A press brake punch has a blade that swings on this vertical shaft. With z = 0 at the blade's top, the shaft stands in a 12 mm hole 22 mm deep, where an M8 flat-point screw stops 4 mm short of the axis at z = -10; it lifts a block by a ledge at z = 4.1 in a 21 mm recess, passes the block's 16 mm bore to z = 50, and turns in bushes of 16 mm (z = 51 to 61) and 12 mm bore (z = 107 to 117), before a 20.4 mm stack of washers, springs and M8 nut standing on z = 126 pulls it up with 640 N. A hand can tip the blade with 100 N m toward its free end, and bending leans the shaft 0.0065 rad the other way, which it must be free to do (100 a year, no oiling).

Tipping sets the strength: 100 N m on 16 mm is about 250 N/mm², so the shaft is tempered 42CrMo4, turned, with ground journals.

Leaning sets the shape. The lower journal ends at z = 56, only 5 mm into its bush, and a taper follows. The upper journal is 11.37 mm and 0.3 mm off centre toward the blade. On that side it bears on the bush; on the other it has 0.6 mm free, where the lean needs about 0.45. It is turned in a second, offset setting.

That offset must keep facing the blade, so the spigot has a flat, 10 mm high, for the screw's point.

A flange 20 mm across and 4 thick lifts the block and stays 0.1 mm clear of the blade. The 8 mm tail ends 2 mm above the nut. Necks at the journals let the grinding wheel run out, and both ends have centre holes.

The part in CadQuery (millimetres):

```python
"""Pivot shaft. z = 0 lies on the blade's top."""

import math
import cadquery as cq

THICK = 28
EDGE = 0.5
BLADE_H = 48
BLOCK_H = 50
RECESS_H = 4.1
CROSS_Z = 38
CROSS_L = 10
FLAT_W = 10
SPIGOT_D, SPIGOT_PLAY, SPIGOT_L = 12, 0.02, 20
FLANGE_D, FLANGE_H = 20, 4
SHAFT_D, SHAFT_PLAY, JOURNAL_L = 16, 0.03, 6  # f7 in block and lower bush, where it is short enough to tilt
TAPER_D, TAPER_L = 12.5, 48
UPPER_D, ECCENTRIC = 12, 0.3  # the upper journal lies off centre, toward the blade
NECK_W, NECK_DEPTH, UPPER_NECK_D = 2, 0.3, 10  # run-outs for the grinding wheel
CENTRE_DEPTH = 3  # 60 degree centre holes
BUSH_L = 10
TAIL_D = 8
TAIL_OUT = 22.5
POCKET_Z = 76
FLANGE_Z = RECESS_H - FLANGE_H
JOURNAL_TOP = BLOCK_H + JOURNAL_L
TAPER_TOP = JOURNAL_TOP + TAPER_L
UPPER_TOP = TAPER_TOP + NECK_W + BUSH_L
SHAFT_TOP = BLOCK_H + POCKET_Z + TAIL_OUT
SPIGOT_R, JOURNAL_R = (SPIGOT_D - SPIGOT_PLAY) / 2, (SHAFT_D - SHAFT_PLAY) / 2
UPPER_R = (UPPER_D - SHAFT_PLAY) / 2 - ECCENTRIC
FLAT_Y, FLAT_Z = CROSS_L - THICK / 2, CROSS_Z - BLADE_H
CENTRE_R = CENTRE_DEPTH * math.tan(math.radians(30))

profile = [
    (0, CENTRE_DEPTH - SPIGOT_L),
    (CENTRE_R, -SPIGOT_L),
    (SPIGOT_R - EDGE, -SPIGOT_L),
    (SPIGOT_R, EDGE - SPIGOT_L),
    (SPIGOT_R, FLANGE_Z - NECK_W),
    (SPIGOT_R - NECK_DEPTH, FLANGE_Z - NECK_W),
    (SPIGOT_R - NECK_DEPTH, FLANGE_Z),
    (FLANGE_D / 2, FLANGE_Z),
    (FLANGE_D / 2, RECESS_H),
    (JOURNAL_R - NECK_DEPTH, RECESS_H),
    (JOURNAL_R - NECK_DEPTH, RECESS_H + NECK_W),
    (JOURNAL_R, RECESS_H + NECK_W),
    (JOURNAL_R, JOURNAL_TOP),
    (TAPER_D / 2, TAPER_TOP),
    (UPPER_NECK_D / 2, TAPER_TOP),
    (UPPER_NECK_D / 2, TAPER_TOP + NECK_W),
    (TAIL_D / 2, TAPER_TOP + NECK_W),
    (TAIL_D / 2, SHAFT_TOP - EDGE),
    (TAIL_D / 2 - EDGE, SHAFT_TOP),
    (CENTRE_R, SHAFT_TOP),
    (0, SHAFT_TOP - CENTRE_DEPTH),
]
shaft = cq.Workplane("XZ").polyline(profile).close().revolve(360, (0, 0, 0), (0, 1, 0))

# upper journal and its lead-in
lead_in = cq.Solid.makeCone(
    UPPER_NECK_D / 2 + BUSH_L, UPPER_NECK_D / 2, BUSH_L, pnt=cq.Vector(0, 0, UPPER_TOP - BUSH_L)
)
upper_journal = (
    cq.Workplane("XY", origin=(ECCENTRIC, 0, UPPER_TOP - BUSH_L))
    .circle(UPPER_R)
    .extrude(BUSH_L)
    .intersect(cq.Workplane(obj=lead_in))
)

flat = cq.Workplane("XZ", origin=(0, FLAT_Y, FLAT_Z)).rect(SPIGOT_D, FLAT_W).extrude(SPIGOT_D)

result = shaft.union(upper_journal).cut(flat)
```
